- Guides the piston rod of an air cylinder where it leaves the front cap, keeps dirt out and stops the piston at the end of its stroke.
- Depths are from the cap's outer face, inward. The aluminium cap has an 18.0 mm bore 4.5 mm deep, which opens into a 35 mm pocket.
- The rod is 11.9 mm.
- The piston's flat hub, 25.5 mm across, must stop at 13.5 mm.
- A return spring of 28.4 mm inside diameter stands on the pocket's floor around this part.
- A 12 x 1.5 mm O-ring wipes the rod.
- End load: 0.7 kN when the piston stops, up to 500,000 times.
- Little lubrication, road salt. 1,500 a year.

Phosphor bronze runs on a steel rod with little oil and doesn't rust, so one bronze turning does all three jobs.

The cap's wall is only 4.5 mm thick, too short to guide a rod. I add a collar 9 mm long and 21 mm across inside the pocket, which makes the bearing 13.5 mm long in all. The collar's end is then exactly where the piston has to stop. At 0.7 kN on 233 mm² it carries 3 MPa. It rests on the pocket's floor, so the blow goes into the cap and not into the press fit. The return spring clears it all round.

The outer part is 18.06 mm for the press, with a 1 mm lead-in. The bore is 12 mm. Near the mouth a groove 2 mm wide and 14.55 mm across squeezes the O-ring by about 12% on the rod.

CAD program (FreeCAD, mm):

```python
"""Rod bearing. Its collar stops the piston; the seal at its mouth wipes the rod.

Z runs outward along the rod; the cap's outer face is at Z = 141 (FRONT_TO), so a depth in the brief is 141 - Z.
"""

import FreeCAD as App
import Part
from FreeCAD import Vector

TIGHT = 0.06
FRONT_TO = 141
ROD_ROOT = 14.55
SEAL_W = 2
SEAL_LIP = 1.5
POCKET_AT = 136.5
ROD_D = 12
ROD_BUSH = 18
BUFFER_D = 21
BUFFER_L = 9


def sleeve(outer, length):
    """The outside of a bush that is pressed into a hole of that size, lead-in first."""
    return [(outer / 2 - 0.3, 0), ((outer + TIGHT) / 2, 1), ((outer + TIGHT) / 2, length)]


def groove(r, root, z, width=SEAL_W):
    return [(r, z), (root / 2, z), (root / 2, z + width), (r, z + width)]


ROD_GROOVE = FRONT_TO - SEAL_LIP - SEAL_W
BEARING = [*[(r, FRONT_TO - z) for r, z in sleeve(ROD_BUSH, FRONT_TO - POCKET_AT)], (BUFFER_D / 2, POCKET_AT), (BUFFER_D / 2, POCKET_AT - BUFFER_L)]
points = [*BEARING, (ROD_D / 2, POCKET_AT - BUFFER_L), *groove(ROD_D / 2, ROD_ROOT, ROD_GROOVE), (ROD_D / 2, FRONT_TO)]

profile = Part.makePolygon([Vector(r, 0, z) for r, z in [*points, points[0]]])
result = Part.Face(profile).revolve(Vector(0, 0, 0), Vector(0, 0, 1), 360)
Part.show(result)
```
